- Holds a keyed gear or wheel hub on the end of its shaft. One kind for three places at each of a robot's four corners: 240 a year.
- Datum: shaft axis, and the floor of the gear's or hub's recess, on which this piece bears.
- Shafts of 22 and 25 mm end 0.5 below that floor, with an M8 thread for a countersunk 90° screw, head 17.9 across.
- Keyways in the bores reach 13.8 and 15.8 from the axis.
- Recesses: 35 across in the gears, 36 in the hub.
- In the gears, the opposite side's gear turns beyond a plane 8 above the floor; nothing may reach that plane.
- Side load: up to 650 N from a wheel.
- The hub's place is wet and muddy; the gears' places are greased.

One washer for all three places has to span the larger shaft and its keyway, and still drop into the smallest recess. At 34 mm across it reaches 17 from the axis, 1.2 beyond the deepest keyway, so it also shuts the key in. It leaves 0.5 mm all round in the gears.

The screw's head must not stand proud between two gears. A 90° countersink takes all of it, and 6 mm of thickness leaves 1.5 mm below the cone: a 1.2 mm land of 9 mm bore, and a 0.3 mm chamfer under it. That keeps the top 2 mm short of the opposite gear's plane. As the shaft ends below the floor, the washer clamps the gear or hub and not the shaft.

303 stainless resists the water at the hub and cuts freely on the lathe. The washer is turned and parted off the bar, then faced to length, with 0.3 mm on the outer edges and on the bore's lower edge.

The part in build123d (millimetres):

```python
"""End washer."""

from build123d import *

CLEAR = {3: 3.4, 4: 4.5, 5: 5.5, 6: 6.6, 8: 9}
SINK = 2.24  # head of ISO 10642, times d
LEAD_IN = 0.5
WASHER_D, WASHER_T = 34, 6
END_WASHER = [(CLEAR[8], 0), (WASHER_D, 0), (WASHER_D, WASHER_T), (8 * SINK, WASHER_T), (CLEAR[8], WASHER_T - (8 * SINK - CLEAR[8]) / 2)]


def broken(profile, size=LEAD_IN):
    """A turned profile of (diameter, z) as (radius, z), with a chamfer on each square outside corner."""
    points, out = [Vector(d / 2, z) for d, z in profile], []
    for before, p, after in zip(points[-1:] + points, points, points[1:] + points[:1]):
        a, b = p - before, after - p
        if p.X > 0 and min(a.length, b.length) > 2.5 * size and a.normalized().cross(b.normalized()).Z > 0.99:
            out += [p - a.normalized() * size, p + b.normalized() * size]
        else:
            out.append(p)
    return [(p.X, p.Y) for p in out]


def half_section(profile, chamfer_size=LEAD_IN):
    with BuildSketch(Plane.XZ) as s:
        Polygon(*(broken(profile, chamfer_size) if chamfer_size else [(d / 2, z) for d, z in profile]), align=None)
    return s.sketch


profile = END_WASHER
chamfer_size = 0.3

with BuildPart() as p:
    revolve(half_section(profile, chamfer_size), Axis.Z)

result = p.part
```
